This is the face that a robot's grippers bolt to. It swings 90 degrees about the wrist's pivot. Datum: the pivot axis, x along it, z up, with the tool face looking down at z = -60.

Two swing arms, 12 thick and 40 wide, are centred at x = ±34. They end at z = -48 and have M5 threads at y = ±11. At the ends of the swing, 10 mm shock absorbers strike the plane z = -48 at x = -19.5, y = -42 and y = 42. The wrist then presses with 42 N m.

Grippers have four 6.6 holes on 60 x 76 and openings for 6 mm pins at y = 38 and -26, in a plate 10 thick. The tips of two M6 screws at x = ±25 lie level with their mating face and may stand slightly proud. Payload is 6 kg, 180 N in the lift. Grippers change often. 300 a year.

The arms end at 48 and the face is at 60, so the plate is 12 thick. It is milled from 6061-T6 in two set-ups, since face, pin holes and threads must agree, and anodised with the fits masked.

Its length comes from the stops. The absorbers strike 42 from the middle and are 10 across, so the plate runs to ±50. Its 86 width covers the arms' outer faces by 3. At the stop the wrist presses with 42 / 0.042 = 1,000 N. This pushes the plate off the arms, so the arms' screws hold it, 31 from the push. Between their sunk heads a section of 66 x 12 is left, which bends with about 20 MPa; 6061-T6 yields at about 240.

The arms' M5 screws are sunk 6 deep, so the face stays flat. Four M6 threads on 60 x 76 go right through. Two 6 mm pins are pressed in at y = 38 and -26; the uneven spacing lets a gripper fit one way only. Two pits, 8 wide and 2 deep, clear the gripper's screw tips.

The part in OpenSCAD (millimetres):

```openscad
// Tool plate. The tool face: four M6 on 60 x 76, and two 6 m6 dowels at uneven distances from its middle.

$fn = 96;
eps = 0.01;

CLEARANCE = 5.5;  // M5
COUNTERBORE = 10;  // M5
LEAD_IN = 0.5;
DOWEL_PRESS = 0.03;
WRIST_SHAFT = 40;
SWING_T = 12;
TOOL_FACE = 60;
TOOL_PLATE = [86, 100, 12];
SWING_X = WRIST_SHAFT - SWING_T / 2;
SWING_Y = 11;
SWING_GRIP = 6;  // from the seats of the swing screws to the tapped piece
TOOL_HOLES = [30, 38];
TOOL_SCREW = 6;
TOOL_DOWEL = 6;
TOOL_DOWELS_Y = [38, -26];
SPINE_X = 25;
CORNER_R = 6;

function both(offset) = [-offset, offset];

// A hole up from the tool face, which is at z = 0 here.
module hole(d, depth) {
    translate([0, 0, -eps])
        cylinder(d = d, h = depth + eps);
}

module through_hole(d) {
    hole(d, TOOL_PLATE[2] + eps);
}

// A 90 degree countersink, d across.
module funnel(d, depth) {
    translate([0, 0, -eps])
        cylinder(r1 = d / 2 + eps, r2 = d / 2 - depth, h = depth + eps);
}

// A reamed or bored hole with a lead-in.
module seat(d) {
    through_hole(d);
    funnel(d + 2 * LEAD_IN, LEAD_IN);
}

module blank() {
    linear_extrude(TOOL_PLATE[2])
        offset(r = CORNER_R)
            square([TOOL_PLATE[0] - 2 * CORNER_R, TOOL_PLATE[1] - 2 * CORNER_R], center = true);
}

translate([0, 0, -TOOL_FACE])
difference() {
    blank();

    // clearance holes for the swing screws, counterbored
    for (x = both(SWING_X), y = both(SWING_Y))
        translate([x, y, 0]) {
            through_hole(CLEARANCE);
            hole(COUNTERBORE, TOOL_PLATE[2] - SWING_GRIP);
        }

    // threads for the tool screws
    for (x = both(TOOL_HOLES[0]), y = both(TOOL_HOLES[1]))
        translate([x, y, 0])
            through_hole(TOOL_SCREW);

    for (y = TOOL_DOWELS_Y)
        translate([0, y, 0])
            seat(TOOL_DOWEL - DOWEL_PRESS);

    // room for the tips of the gripper's two M6 screws
    for (x = both(SPINE_X))
        translate([x, 0, 0])
            hole(8, 2);
}
```
